A 250 kg wrapping robot is picked up from either side by a forklift. This part guides and carries the front tine, on top of the robot's flat 6 mm steel deck.
- Tines: up to 120 wide and 45 thick, entering from left or right.
- The deck's edge lies 345 mm each side of the centreline. From 40 mm behind the tine's centre it curves inward toward the nose, at a radius of 255 mm.
- A battery tray with 61 kg rests on this part and on a second support 291 mm behind, 53 mm above the deck.
- The plastic cover has an opening 158 wide and 54.5 high above the deck on each side; nothing may stick out past the deck's edge.
- Worst load: the whole machine on one tine, 2,450 N upward.
- 250 a year. Hired out, so expect badly aimed tines.

The tine has to push up on something tied to the deck, and the batteries need a flat seat above it. One channel, open downward and welded to the deck along both legs, does both jobs. It is 154 wide and 53 high in 3 mm S235, which leaves 148 x 50 mm for a 120 x 45 tine.

With the whole machine on this one channel, each millimetre of its 688 mm length carries 3.6 N. At worst a narrow tine leans on one edge and bears along the middle of the roof, which bends it with 3.6 × 148 / 4 = 133 N mm per mm of length. On a section modulus of 1.5 mm³ per mm this is 89 MPa, against a yield strength of 235 MPa, so 3 mm is enough and also resists dents.

The ends follow the deck's curve in straight cuts, 1 to 5 mm inside its edge: 344 mm from the centreline at the rear leg and about 315 at the front one. Laser cutting gives that outline in the flat blank, before the two bends, without a tool.

The part in FreeCAD (millimetres):

```python
"""Front fork pocket."""

import math
import FreeCAD as App
import Part
from FreeCAD import Vector

HALF_W = 345
NOSE_BLEND = 255
POCKET_X, POCKET_W, POCKET_H, POCKET_T = (-500, -209), 154, 53, 3
CURVE_X = -460  # there the deck's edge begins to curve, 40 behind the tine's centre at POCKET_X[0]


def block(width, height, radius):
    """Bar along y, standing on z = 0, with its two long top edges rounded."""
    bar = Part.makeBox(width, 2 * HALF_W, height, Vector(-width / 2, -HALF_W, 0))
    edges = [e for e in bar.Edges if e.CenterOfMass.z > height - 0.1 and abs(e.CenterOfMass.x) > 1]
    return bar.makeFillet(radius, edges)


x = POCKET_X[0]

legs, flat = (-POCKET_W / 2, POCKET_W / 2), POCKET_W / 2 - 2 * POCKET_T - 3
edge = lambda u: HALF_W - 1 - NOSE_BLEND + math.sqrt(NOSE_BLEND ** 2 - min(x + u - CURVE_X, 0) ** 2)
ends = [(legs[0] - 1, edge(legs[0])), (-flat, edge(legs[0])), *((u, edge(u)) for u in (-40, -15, 15, 40)), (legs[1] + 1, edge(legs[1]))]

channel = block(POCKET_W, POCKET_H, 2 * POCKET_T).cut(block(POCKET_W - 2 * POCKET_T, POCKET_H - POCKET_T, POCKET_T))

corners = [Vector(u, v, 0) for u, v in ends + [(u, -v) for u, v in ends[::-1]]]
plan = Part.Face(Part.makePolygon(corners + corners[:1]))
channel = channel.common(plan.extrude(Vector(0, 0, POCKET_H)))

result = channel
Part.show(result)
```
